Needed 25 times a year, this part closes the end wall of a worm gear reducer round the spare input shaft end, holds a 38 × 55 × 8 mm lip seal against oil splash and dust, and carries a screw-on shaft guard. Outward from the wall's face, the shaft has its 45 mm journal end at -4 mm, a 38 mm seal land up to 27 mm, the coupling hub's seat from 30 mm and its end at 95 mm; the guard is a closed tube 90 mm long with a 60.3 mm parallel thread of 2.209 mm pitch (11.5 to the inch), and its inner end belongs at 10 mm. The wall has a 100 mm H7 bore, six M10 tapped holes on a 124 mm circle and a 1 mm shim on its face, and in the bore a ball bearing's outer ring, 10 mm deep, must stay free to slide outward by 0.3 mm as the worm warms, so no bearing thrust arrives here.

This retainer has to centre a seal on the shaft and hold a guard, but must not touch the bearing. Spigot, seal seat and thread share one axis, so it is turned from a sawn slice of S235.

The 99.95 mm spigot centres it in the bore. It is 8 mm long and reaches 7 mm in past the shim, which leaves the bearing ring 3 mm for its 0.3 mm of growth. An 84 mm recess in its end keeps the web behind the seal 2 mm clear of the journal.

The seal sits in a 55 mm seat against that web, 0.5 mm below the shoulder where the guard tube stops. The guard's thread is 12 mm long, after a 4 mm relief that gives the threading tool room to run out.

The 92 mm boss ends 26 mm from the wall, 4 mm short of the coupling hub. Six 11 mm holes in the 12 mm flange take the screws.

The part in FreeCAD (millimetres):

```python
"""Worm retainer. z = 0 is its face on the shim, 1 mm out from the wall's face; z points outward."""

import math

import FreeCAD as App
import Part
from FreeCAD import Vector

PIPE_2 = 60.3  # straight 2 in pipe thread of the dry guard, which tightens on its end face
WORM_SEAL = (38, 55, 8)
SEAL_SINK = 0.5
WORM_BORE = 100
RETAINER_T = 12
SPIGOT_PLAY = 0.05
SCREWS = 6
SCREW_CLEAR = 11
WORM_RETAINER_D, WORM_CIRCLE, WORM_BOSS_D, WORM_RETAINER_H = 152, 124, 92, 25
WORM_SPIGOT = 8
GUARD_SEAT = 9
GUARD_RELIEF = 4
SEAL_BACK_D = 48
GUARD_SEAL_Z = GUARD_SEAT - WORM_SEAL[2] - SEAL_SINK


def disc(d, z0, z1, x=0, y=0):
    return Part.makeCylinder(d / 2, z1 - z0, Vector(x, y, z0))


def rims(part, *places):
    """The circular edges at these (diameter, z) places."""
    return [e for e in part.Edges if isinstance(e.Curve, Part.Circle)
            and any(abs(e.Curve.Radius - d / 2) < 0.01 and (e.Curve.Center - Vector(0, 0, z)).Length < 0.01
                    for d, z in places)]


def screw_circle(d):
    angles = [math.radians(90 + i * 360 / SCREWS) for i in range(SCREWS)]
    return [(d / 2 * math.cos(a), d / 2 * math.sin(a)) for a in angles]


spigot_d = WORM_BORE - SPIGOT_PLAY
retainer = disc(WORM_RETAINER_D, 0, RETAINER_T)
retainer = retainer.fuse(disc(WORM_BOSS_D, RETAINER_T, WORM_RETAINER_H))
retainer = retainer.fuse(disc(spigot_d, -WORM_SPIGOT, 0)).removeSplitter()
retainer = retainer.makeFillet(2, rims(retainer, (WORM_RETAINER_D, RETAINER_T), (WORM_BOSS_D, RETAINER_T),
                                       (WORM_BOSS_D, WORM_RETAINER_H)))
retainer = retainer.cut(disc(WORM_BORE - 16, -WORM_SPIGOT, -3))  # clears the end of the journal
retainer = retainer.cut(disc(SEAL_BACK_D, -WORM_SPIGOT, WORM_RETAINER_H))
retainer = retainer.cut(disc(WORM_SEAL[1], GUARD_SEAL_Z, GUARD_SEAT))  # H8 seat of the lip seal
retainer = retainer.cut(disc(PIPE_2, GUARD_SEAT, WORM_RETAINER_H))
retainer = retainer.cut(disc(PIPE_2 + 1, GUARD_SEAT, GUARD_SEAT + GUARD_RELIEF)).removeSplitter()
retainer = retainer.makeChamfer(0.8, rims(retainer, (spigot_d, -WORM_SPIGOT), (WORM_SEAL[1], GUARD_SEAT)))
for x, y in screw_circle(WORM_CIRCLE):
    retainer = retainer.cut(disc(SCREW_CLEAR, -WORM_SPIGOT, WORM_RETAINER_H, x, y))

result = retainer
Part.show(result)
```
